Outer half of a toy's bent left rear leg; 100,000 a year. Datum: hip axis on the joint plane. Positions are (forward, up).

- Styling gives the outside: about 110 mm tall, up to 16 from the joint, with sunk shin panel, line round the thigh, raised 15 mm knee disc at (-28, -33) and a small pointer notch ahead of the hip cap.
- Inner half: flat joint. Screw wells at (-24, -73) and (-1, 15) for 2.6 x 8 screws, with 5.4 recesses 1.5 deep. Round sockets, 4 mm, at (-43.5, -42) and (-22.5, -42).
- Hip: a 2.6 x 10 screw, head 4.9, enters from outside and needs 6 mm of thread in the hip, which starts 2 inside the joint.
- Hip cap: 16 mm head, seated 13.3 out; 7.7 spigot, 5 long.
- Rubber sole: its neck fills a slot 31.2 long, reaching 4.6 from the joint, in the boot's floor. The slot is centred on the lower screw square to the floor, which puts its middle 0.9 behind that screw. The floor's underside lies 9.7 from that screw's axis and rises 5.5° toward the heel; the floor sits in a 1.65 groove of the sole.
- Loads: 70 N on the foot, sideways or forward; 90 N outward on the cap; 90 N downward on the sole.

The styled skin is hollow and open at the joint, so one ABS moulding makes it, with 1.8 mm walls and 1.5 in the boot. The panel is sunk 0.5 mm and its border line another 0.4. The inside does not follow them, so 1.3 mm of wall is left under the panel and 0.9 under the line. The thigh's line is a step, not a groove, so that it draws from the mould.

All screws that close the leg come from the inner side, so this half has blind bosses for them, 5.2 mm across. Their tips stand 1.5 mm proud and enter the other half's recesses.

Because the leg is bent, a push on the foot tries to slide the halves on each other. Two hollow 3.8 mm dowels near the shin take that.

At the hip an 11 mm tube leads the long screw to a 2 mm floor. With the other half's floor this uses 4 mm of the screw and leaves the 6 it needs. The tube widens outward into the cap's seat, where the cap is cemented over the screw. The knee disc is cored from behind to a 2 mm face, against sink marks.

The part in CadQuery (millimetres):

```python
"""Rear left outer half. x runs forward from the hip axis, y outward from the joint, z up from the floor; the hip axis is at z = 85."""

import math
import cadquery as cq

LEFT = cq.Vector(0, 1, 0)
LEG_WALL = 1.8
WALL = 2.0
RIB = 1.5
DRAFT, SKIN_DRAFT = 0.6, 1.5  # the skin leans in from each seam
LINE_W, LINE_DEEP, PANEL_DEEP = 1.0, 0.4, 0.5  # width and depth of the sunk line; depth of the sunk panel
PILOT_D = 2.0
CLEAR_D = 2.9
BOSS_D = 5.2
SPIGOT, FLOOR = 1.5, 2.0  # a boss enters the other half's well tube, whose floor the screw clamps
REAR_LIMB = (4,
             (20, -45.5, -21.5, 13, 11.5, 64, 66),
             (35, -46, -20, 14, 12, 64, 66),
             (49, -47, -13, 14.5, 12, 64, 66),
             (63, -36, 10, 15, 12.5, 64, 70),
             (81, -26.5, 22.5, 15, 12.5, 62, 72),
             (96, -24, 21.5, 14, 12, 62, 72),
             109.5)
BOOT = (-27.5,
        (-19.5, -3, 26, 14, 14, 68, 68),
        (-5.5, -3.5, 22.5, 16, 16, 66, 66),
        (11.5, -1.5, 20.5, 15, 15, 64, 64),
        23.5)
SEAM_Z = 85  # the rear hip axis above the floor
BOOT_WALL = 1.5
CAP_D = 16
CAP_SEAT = 13.3
POINTER = 2.6
HIP_TUBE_D = 11
HIP_WELL_D = 7
HIP_DRAFT = 2
KNEE_D, KNEE_TOP, PANEL_R = 15, 15.8, 3
THIGH_LINE_Y, THIGH_LINE_FOOT = 4.5, 60  # the line round the rear thigh is a step, which draws
BOOT_SCREW_Z = 12
DOWEL_D, DOWEL_L, DOWEL_CORE_D, DOWEL_DEEP = 4, 2.5, 1.7, 6.5  # they keep the halves of a bent leg from sliding on each other
SOLE_TILT, TREAD_R, TREAD_T = 5.5, 140, 1.7
TREAD_DROP = TREAD_R - (TREAD_R - BOOT_SCREW_Z) / math.cos(math.radians(SOLE_TILT))  # from the boot's screw
SOLE_DROP = TREAD_DROP - TREAD_T
PAD_NECK = (31, 9)
PLAY = 0.2
HIP = cq.Vector(0, 0, SEAM_Z)
KNEE = cq.Vector(-28, KNEE_TOP, 52)
BOOT_X = -24
TOP_SCREW = (-1, 100)
DOWELS = [cq.Vector(-43.5, 0, 43), cq.Vector(-22.5, 0, 43)]
PANEL = [(10, 50), (-17, 52.5), (-21, 63), (-12, 75), (-50, 80), (-56, 56), (-28, 52), (-31.5, 42), (-32.5, 28), (-26, 9), (10, 9)]
CHIN_DRAFT = 0.8


def spline(knots, values):
    """The natural cubic spline through the values, as a function."""
    n, steps = len(knots), [b - a for a, b in zip(knots, knots[1:])]
    bends, carry = [0.0] * n, [0.0] * n
    for i in range(1, n - 1):
        kink = 6 * ((values[i + 1] - values[i]) / steps[i] - (values[i] - values[i - 1]) / steps[i - 1])
        pivot = 2 * (steps[i - 1] + steps[i]) - steps[i - 1] * carry[i - 1]
        carry[i], bends[i] = steps[i] / pivot, (kink - steps[i - 1] * bends[i - 1]) / pivot
    for i in range(n - 2, 0, -1):
        bends[i] -= carry[i] * bends[i + 1]

    def at(t):
        i = min(max(sum(k <= t for k in knots) - 1, 0), n - 2)
        b = (t - knots[i]) / steps[i]
        a = 1 - b
        return a * values[i] + b * values[i + 1] + ((a**3 - a) * bends[i] + (b**3 - b) * bends[i + 1]) * steps[i] ** 2 / 6

    return at


def slope(degrees):
    return math.tan(math.radians(degrees))


def surface(form):
    """A point of the outer half of a form: t runs from tip to tip (0 to pi), s from rim to rim (-1 to 1). It leans in from the rim."""
    first, *rows, last = form
    middle, reach, lean = (first + last) / 2, (last - first) / 2, slope(SKIN_DRAFT)
    places = [math.acos((middle - r[0]) / reach) for r in rows]
    columns = zip(*[((r[1] + r[2]) / 2, (r[2] - r[1]) / 2 / math.sin(t), r[3] / math.sin(t), r[5] / 100)
                    for r, t in zip(rows, places)])
    centre, wide, high, full = (spline([0, *places, math.pi], [c[0], *c, c[-1]]) for c in columns)

    def point(t, s):
        k, f = 1 - abs(s), full(t)
        b1, b2, b3 = 3 * k * (1 - k) ** 2, 3 * k * k * (1 - k), k**3
        z, across = high(t) * math.sin(t) * (f * b1 + b2 + b3), math.copysign(1 - b3 - (1 - f) * b2, s)
        return cq.Vector(middle - (reach - lean * z) * math.cos(t), centre(t) + across * (wide(t) * math.sin(t) - lean * z), z)

    return point


def crown_height(form, along, across):
    """How far the skin stands above the parting plane at that place."""
    point = surface(form)
    t, s = math.acos((form[0] + form[-1] - 2 * along) / (form[-1] - form[0])), 0.0
    for k in range(1, 14):
        s += math.copysign(0.5**k, across - point(t, s).y)
    return point(t, s).z


def loft_half(form, inset, place):
    """The outer half of a form as a solid, its skin moved in by inset. place(along, across, height) sets its points in the leg."""
    point, step, tip, rows, spots = surface(form), 1e-4, 0.03, 28, 14

    def skin(t, s):
        normal = (point(t + step, s) - point(t - step, s)).cross(point(t, min(s + step, 1)) - point(t, max(s - step, -1)))
        return point(t, s) - normal.normalized() * inset

    def section(i):
        t = tip + (math.pi - 2 * tip) * i / rows
        points = [skin(t, s) for s in (-1, -0.99, *(2 * j / spots - 1 for j in range(1, spots)), 0.99, 1)]
        sag, end = (points[0].z, points[-1].z), skin(t, 0).x
        points = [place(end if i in (0, rows) else p.x, p.y, p.z - sag[2 * j >= len(points)] * (j < 2 or j > spots))
                  for j, p in enumerate(points)]
        ways = [(points[1] - points[0]) * 100, (points[-1] - points[-2]) * 100]
        edge = cq.Edge.makeSpline([points[0], *points[2:-2], points[-1]], tangents=ways,
                                  parameters=[2 * j / spots for j in range(spots + 1)], scale=False)
        return cq.Wire.assembleEdges([edge])

    loft = cq.Solid.makeLoft([section(i) for i in range(rows + 1)])
    crown = cq.Workplane(obj=loft).faces("%BSPLINE").val()
    *tips, one, other = sorted(crown.Edges(), key=lambda e: e.Length())
    chords = [cq.Edge.makeLine(e.startPoint(), e.endPoint()) for e in tips]
    outlines = [[one, chords[0], other, chords[1]], *([e, c] for e, c in zip(tips, chords))]
    flats = [cq.Face.makeFromWires(cq.Wire.assembleEdges(edges)) for edges in outlines]
    return cq.Workplane(obj=cq.Solid.makeSolid(cq.Shell.makeShell([crown, *flats])))


def limb_body(inset):
    return loft_half(REAR_LIMB, inset, lambda along, across, height: cq.Vector(across, height, along))


def post(start, way, d, length, draft=DRAFT):
    """A round boss or hole, d across at its start, that widens by the draft along its way."""
    return cq.Solid.makeCone(d / 2, d / 2 + length * slope(draft), length, start, way)


def lead_in(mouth, way, d, size=0.3):
    """The chamfer at the mouth of a hole that goes in along way."""
    return post(mouth + way * (size + 0.1), -way, d - 0.2, size + 0.1, 45)


# The frame of the sole: about the boot's screw, with the heel raised.
sole = cq.Workplane("XY", origin=(BOOT_X, 0, BOOT_SCREW_Z)).transformed(rotate=(0, SOLE_TILT, 0))


def boot_body(inset):
    boot = loft_half(BOOT, inset, lambda along, across, height: cq.Vector(BOOT_X + along, height, across))
    above = (sole.transformed(rotate=(CHIN_DRAFT, 0, 0), offset=(0, 0, inset - SOLE_DROP))
             .box(200, 200, 100, centered=(True, True, False)))
    return boot.intersect(above)


# The tip of each boss
screws = [cq.Vector(BOOT_X, -SPIGOT, BOOT_SCREW_Z), cq.Vector(TOP_SCREW[0], -SPIGOT, TOP_SCREW[1])]
depths = (crown_height(BOOT, 0, BOOT_SCREW_Z), crown_height(REAR_LIMB, *TOP_SCREW[::-1]))

# The thigh and shin, with the line round the shin's panel, then the panel
outer = limb_body(0)
panel = cq.Sketch().polygon([*PANEL, PANEL[0]]).vertices().fillet(PANEL_R).reset()
for deep, mode in ((PANEL_DEEP + LINE_DEEP, "s"), (PANEL_DEEP, "i")):
    area = panel.copy().wires().offset(-LINE_W, mode=mode).reset()
    sunk = cq.Workplane("XZ").placeSketch(area).extrude(20, both=True).cut(limb_body(deep))
    outer = outer.cut(sunk)

# The boot and the knee's disc
disc = cq.Workplane(obj=post(KNEE, -LEFT, KNEE_D, 9, 2)).edges(">Y").fillet(0.6)
outer = outer.union(boot_body(0)).union(disc)

# Hollow but for the bosses that stand in it
hollow = limb_body(LEG_WALL).union(boot_body(BOOT_WALL))
for standing in [post(HIP, LEFT, HIP_TUBE_D, 16, HIP_DRAFT),
                 post(HIP + LEFT * (CAP_SEAT - RIB), LEFT, CAP_D + 3, 4, 20),
                 *(post(tip, LEFT, BOSS_D, 19) for tip in screws + DOWELS)]:
    hollow = hollow.cut(standing)
pad_notch = (sole.transformed(offset=(0, 0, -SOLE_DROP - 1))
             .box(PAD_NECK[0] + PLAY, PAD_NECK[1] + PLAY, BOOT_WALL + 0.5 + 1, centered=(True, True, False)))
outer = outer.cut(hollow).cut(pad_notch)

for tip in screws:
    outer = outer.union(post(tip, LEFT, BOSS_D, SPIGOT))
for at in DOWELS:
    outer = outer.union(post(at, -LEFT, DOWEL_D - PLAY, DOWEL_L, -DRAFT))
    outer = outer.cut(post(at + LEFT * DOWEL_DEEP, -LEFT, DOWEL_CORE_D, DOWEL_DEEP + DOWEL_L))

# The knee's recess, the hip's screw way and well
outer = (
    outer
    .cut(post(KNEE - LEFT * WALL, -LEFT, KNEE_D - 2 * WALL, 8, 2))
    .cut(cq.Solid.makeCylinder(CLEAR_D / 2, 2 * FLOOR + 0.2, HIP - LEFT * (FLOOR + 0.1), LEFT))
    .cut(post(HIP + LEFT * FLOOR, LEFT, HIP_WELL_D, CAP_SEAT, HIP_DRAFT))
)

# The drafted holes in which the tapping screws form their thread
for tip, depth in zip(screws, depths):
    outer = outer.cut(post(tip, LEFT, PILOT_D + 0.1, SPIGOT + depth - WALL, -DRAFT)).cut(lead_in(tip, LEFT, PILOT_D + 0.1))

# the line round the thigh
thigh = (cq.Workplane("XY").box(70, 20 - THIGH_LINE_Y, 115 - THIGH_LINE_FOOT, centered=False)
         .translate((-40, THIGH_LINE_Y, THIGH_LINE_FOOT)))
rim = limb_body(PANEL_DEEP).intersect(thigh).faces("<Y").val()
outer = outer.cut(thigh.cut(cq.Solid.extrudeLinear(rim, LEFT * 20)))

# the cap's seat, and the pointer beside it
seat = (
    cq.Workplane(cq.Plane(origin=HIP + LEFT * CAP_SEAT, xDir=(1, 0, 0), normal=LEFT))
    .circle(CAP_D / 2 + 0.25)
    .extrude(3)
    .moveTo(CAP_D / 2 - 0.3, 0)
    .polygon(3, 2 * POINTER)
    .extrude(3)
)
result = outer.cut(seat)
```
